- Carries at least 35 small round parts, up to 11.5 across, under a camera and a glue nozzle. It is lifted on and off by hand; 400 a year.
- Datum: the middle of its seat, x along the long side.
- Seat: a flat tray with two bullet-nosed pins, 4.95 thick and 6 high, at x ±80.
- Four corner guides, 10 high, leave 194 x 144 between them, with inner corner radii of 5. It should drop in when set down 3 off.
- Between the guides 118 is open at the middle of each long side, for the fingers.
- The nozzle comes as low as 16 above the seat and reaches x ±70.
- The parts lie loose and are found by camera, so they need no exact fit, but they must not slide off at 10 m/s².
- Total load is up to 10 kg. Spilt adhesive is wiped off with solvent.

Operators lift this part all day, so it should be light, and solvent must not harm it. Phenolic laminate meets both and stays flat; at 193 x 143 x 15 mm it weighs about 0.45 kg. Nest patterns change with the product, so milling beats a mould.

Seven by six nests at 18 mm pitch hold 42 parts. Each is 13 mm wide and only 2 mm deep: enough of a rim to stop a part from sliding off, and shallow enough for the camera to see it whole. The outermost centres are at x ±54 mm.

Underneath, one 5 mm hole and one slot, 9 mm long, fit the pins. The hole places the pallet, and the slot stops it turning without asking for an exact pin distance. A 2.5 mm bevel and 0.5 mm of side play give the 3 mm of catch.

A groove 70 mm wide and 8 mm deep runs across below for the fingers. It leaves 5 mm under the nests.

CAD program (FreeCAD, mm):

```python
"""Pallet. Carries the parts in shallow nests. Its bevel leads it in between the corner blocks, and these lead it onto the table's two pins."""

import FreeCAD as App
import Part
from FreeCAD import Vector

UP = Vector(0, 0, 1)
DOWN = Vector(0, 0, -1)


def pm(half, middle=0):
    """Two places, half to each side of a middle."""
    return (middle - half, middle + half)


def grid(xs, ys, z=0):
    """All points that the given x and y values make at height z."""
    return [Vector(x, y, z) for x in xs for y in ys]


def row(pitch, count, middle=0):
    """Evenly spaced places about a middle."""
    return [middle + pitch * (k - (count - 1) / 2) for k in range(count)]


DOWEL_D = 5
DOWEL_HOLE = 9
LOCATOR_SLOT = 9
PALLET = (193, 143, 15)
PALLET_BEVEL = 2.5
PALLET_GROOVE = (70, 8)
PALLET_PINS = grid(pm(80), (0,))
NEST_D, NEST_DEEP, NEST_PITCH, NEST_COUNT = 13, 2, 18, (7, 6)


def block(x, y, z, r=0):
    """A block between pairs of limits, its upright edges rounded by r."""
    box = Part.makeBox(x[1] - x[0], y[1] - y[0], z[1] - z[0], Vector(x[0], y[0], z[0]))
    if r:
        upright = [e for e in box.Edges if e.BoundBox.ZLength > (z[1] - z[0]) / 2]
        box = box.makeFillet(r, upright)
    return box


def drilled(shape, points, way, d, depth):
    """Holes from the points, in a face that looks along way."""
    return shape.cut([Part.makeCylinder(d / 2, depth, p, way * -1) for p in points])


def dowelled(shape, points, way, depth=DOWEL_HOLE, d=DOWEL_D):
    """Blind holes reamed H7, which slip over the seat's bullet-nosed pins."""
    shape = drilled(shape, points, way, d, depth)
    return drilled(shape, points, way, d - 0.2, depth + 0.5)


def slot(point, length, width, depth):
    """A slot along X, from the point upwards."""
    r = width / 2
    a = length / 2 - r
    p1, p2 = point + Vector(-a, -r, 0), point + Vector(a, -r, 0)
    p3, p4 = point + Vector(a, r, 0), point + Vector(-a, r, 0)
    wire = Part.Wire([
        Part.LineSegment(p1, p2).toShape(),
        Part.Arc(p2, point + Vector(a + r, 0, 0), p3).toShape(),
        Part.LineSegment(p3, p4).toShape(),
        Part.Arc(p4, point + Vector(-a - r, 0, 0), p1).toShape(),
    ])
    return Part.Face(wire).extrude(UP * depth)


pallet = block(pm(PALLET[0] / 2), pm(PALLET[1] / 2), (0, PALLET[2]), 6)
pallet = pallet.makeChamfer(PALLET_BEVEL, [e for e in pallet.Edges if e.CenterOfMass.z < 0.01])
pallet = drilled(pallet, grid(row(NEST_PITCH, NEST_COUNT[0]), row(NEST_PITCH, NEST_COUNT[1]), PALLET[2]), UP, NEST_D, NEST_DEEP)
pallet = pallet.cut(block(pm(PALLET_GROOVE[0] / 2), pm(PALLET[1] / 2), (0, PALLET_GROOVE[1])))  # finger groove
pallet = dowelled(pallet, PALLET_PINS[:1], DOWN)
pallet = pallet.cut(slot(PALLET_PINS[1], LOCATOR_SLOT, DOWEL_D, DOWEL_HOLE))

result = pallet.removeSplitter()
Part.show(result)
```
